One end of this piece plugs into a drone's hull and the other holds the arm's tube. The datum is the seating face, with + outward, in mm; angles run from the top, anticlockwise seen from outside.

**Hull side:** bore 36 to −57, widened to 38 down to −10. Slots there take 3 mm pins at −6.5, at 0° and 120°. An O-ring 33 × 1.5 must seal the 36 bore. An electrical insert 31.9 across and 10 long sits at the inner end, from −45.

**Collar:** slides on from outside. Its M45 × 1.5 thread, 43.37 at the crests, passes over the flange; its lip, bore 40.8, pulls on the flange from +4 to +7. An O-ring 38 × 1.5 under the lip stops it from shaking loose.

**Arm tube:** 28.575 across, starting at +55.

The rotor lifts 48 N at +273. Tube and insert must stand at a true angle to the pins. Rain; weight counts. 400 a year.

All the fits share one axis, so I turn the sleeve from 6061-T6 bar and ream the pin holes.

The spigot is 35.95 mm across and 45 mm long, stepped to 37.95 mm over the first 9 mm to fill the wider mouth. Its seal groove lies at −36, in the plain bore. The flange is 43.2 mm across, just small enough for the collar's thread to pass, and 4 mm thick. Behind it a groove holds the braking ring, and the 40.5 mm body guides the collar's lip.

The tube is bonded into a 28.7 mm seat, 32 mm long, against a stop. Outside, the body tapers to 30.5 mm, so stiffness fades gently into the tube.

A recess of 38 mm inside takes out weight. At its inner end, 48 N × 264 mm over 1,467 mm³ gives 8.6 MPa. Two holes underneath take dowels that clock insert and tube.

The part in build123d (millimetres):

```python
"""Arm sleeve."""

import math
from build123d import *

DOWEL_SEAT = 2.97
STEP_D = 37.95
STEP_L = 9
KEY_Z = -6.5
CODE_ANGLE = {-1: 120, 1: 150}
PLUG_PIN = (-41, 17.7)
TUBE_PIN = (62, 18.2)
SPIGOT_D, SPIGOT_L, SPIGOT_BORE = 35.95, 45, 32
SEAL_Z = -36
SEAL_GROOVE_D = 33.7
SEAL_GROOVE_W = 2.15
FLANGE_D, FLANGE_T = 43.2, 4
BRAKE_GROOVE_D = 38.4
BRAKE_GROOVE_W = 2.5
SLEEVE_D, TAPER_FROM, SLEEVE_END, SLEEVE_TIP = 40.5, 49, 87, 30.5
RECESS_D, RECESS_FROM, RECESS_TO = 38, 9, 50
TUBE_SEAT = 28.7
TUBE_FROM = 55
TUBE_STOP = 27
TUBE_STOP_L = 2
LEAD_IN, EDGE = 0.6, 0.3


def polar(radius, angle):
    return radius * math.cos(math.radians(angle)), radius * math.sin(math.radians(angle))


def revolved(profile):
    """A turned solid from its corners, each as diameter and z."""
    with BuildPart() as part:
        with BuildSketch(Plane.XZ) as section:
            with BuildLine():
                Polyline([(d / 2, z) for d, z in profile], close=True)
            make_face()
        revolve(axis=Axis.Z)
    return part.part


def radial(radius, angle, z):
    """A place on a round piece, so far round from its +y, with its z axis pointing out."""
    outward = Vector(polar(1, 90 + angle))
    return Plane(outward * radius + (0, 0, z), x_dir=(0, 0, 1), z_dir=outward)


def sleeve_holes(sense):
    """The seats of key, code pin and the two clocking dowels."""
    return [radial(STEP_D / 2, 0, KEY_Z), radial(STEP_D / 2, CODE_ANGLE[sense], KEY_Z), radial(SPIGOT_D / 2, 180, PLUG_PIN[0]), radial(SLEEVE_D / 2, 180, TUBE_PIN[0])]


sense = -1

seal_from, seal_to, stop = SEAL_Z - SEAL_GROOVE_W / 2, SEAL_Z + SEAL_GROOVE_W / 2, TUBE_FROM - TUBE_STOP_L
with BuildPart() as sleeve:
    add(revolved([(SPIGOT_BORE + 2 * EDGE, -SPIGOT_L), (SPIGOT_D - 2 * LEAD_IN, -SPIGOT_L), (SPIGOT_D, 2 * LEAD_IN - SPIGOT_L),
                  (SPIGOT_D, seal_from), (SEAL_GROOVE_D, seal_from), (SEAL_GROOVE_D, seal_to), (SPIGOT_D, seal_to),
                  (SPIGOT_D, -STEP_L - 1), (STEP_D, -STEP_L), (STEP_D, 0), (FLANGE_D, 0), (FLANGE_D, FLANGE_T),
                  (BRAKE_GROOVE_D, FLANGE_T), (BRAKE_GROOVE_D, FLANGE_T + BRAKE_GROOVE_W), (SLEEVE_D, FLANGE_T + BRAKE_GROOVE_W), (SLEEVE_D, TAPER_FROM), (SLEEVE_TIP, SLEEVE_END),
                  (TUBE_SEAT + 2 * EDGE, SLEEVE_END), (TUBE_SEAT, SLEEVE_END - EDGE), (TUBE_SEAT, TUBE_FROM), (TUBE_STOP, TUBE_FROM), (TUBE_STOP, stop),
                  (SPIGOT_BORE, stop), (SPIGOT_BORE, RECESS_TO), (RECESS_D, RECESS_TO), (RECESS_D, RECESS_FROM), (SPIGOT_BORE, RECESS_FROM),
                  (SPIGOT_BORE, EDGE - SPIGOT_L)]))
    with Locations(sleeve_holes(sense)):
        Hole(DOWEL_SEAT / 2, 7)

result = sleeve.part
```
